- A column turns on a slewing ring. At the end of its half turn, a pin pushes a pivoted dog against a rubber buffer. This part is the dog's pivot.
- Datum: the top face of the seat plate.
- The plate is 20 mm thick with a reamed 25 mm hole. Another plate closes the hole's underside.
- The dog is 50 mm high with a 25.5 mm bore. It must swing freely and stay on.
- The turning column's underside passes 86 mm above the datum.
- Load: the buffer pushes the dog with 25 kN, 50 mm from the pivot. The pin pushes back 87 mm from the pivot. Both act about 35 mm above the plate.
- Yearly need: 40.

First the load. The pin's force is 25 × 50 / 87 = 14.4 kN, so the pivot carries the difference, 10.6 kN, at 35 mm above the plate. That is 371 N m on a 25 mm post: 371,000 / 1,545 = 240 MPa. Mild steel would yield, so it is turned from heat-treated 42CrMo4.

The post is 25.06 mm throughout, ground. In the 25 mm hole this gives a press fit of 0.06 mm, and in the dog's bore it leaves 0.44 mm to swing. One diameter serves both, without a step at the most loaded section.

It reaches 20 mm down, flush with the plate's underside. Above the dog, a groove for a standard 25 mm circlip starts at 50.5 mm, which leaves 0.5 mm of end play. The post ends at 54.5 mm, well below the column. Both ends have 1 mm chamfers, the lower one to start the press fit.

CAD program (CadQuery, mm):

```python
"""Dog post."""

import cadquery as cq

CLIP_25_GROOVE_D, CLIP_25_GROOVE_W = 23.9, 1.3  # DIN 471
LEAD_IN, SHAFT_END = 1, 4
SEAT_T = 20
DOG_W = 50
DOG_PIVOT = 25
DOG_PLAY = 0.5
DOG_POST_D, DOG_CLIP_Z = DOG_PIVOT + 0.06, DOG_W + DOG_PLAY


def round_from(d, start, end):
    """A cylinder on the z axis."""
    return cq.Workplane("XY", origin=(0, 0, start)).circle(d / 2).extrude(end - start)


def groove(root_d, start, end):
    return (
        cq.Workplane("XY", origin=(0, 0, start))
        .circle(root_d)
        .circle(root_d / 2)
        .extrude(end - start)
    )


post = (
    round_from(DOG_POST_D, -SEAT_T, DOG_CLIP_Z + SHAFT_END)
    .faces("<Z or >Z")
    .edges()
    .chamfer(LEAD_IN)
    .cut(groove(CLIP_25_GROOVE_D, DOG_CLIP_Z, DOG_CLIP_Z + CLIP_25_GROOVE_W))
)

result = post
```
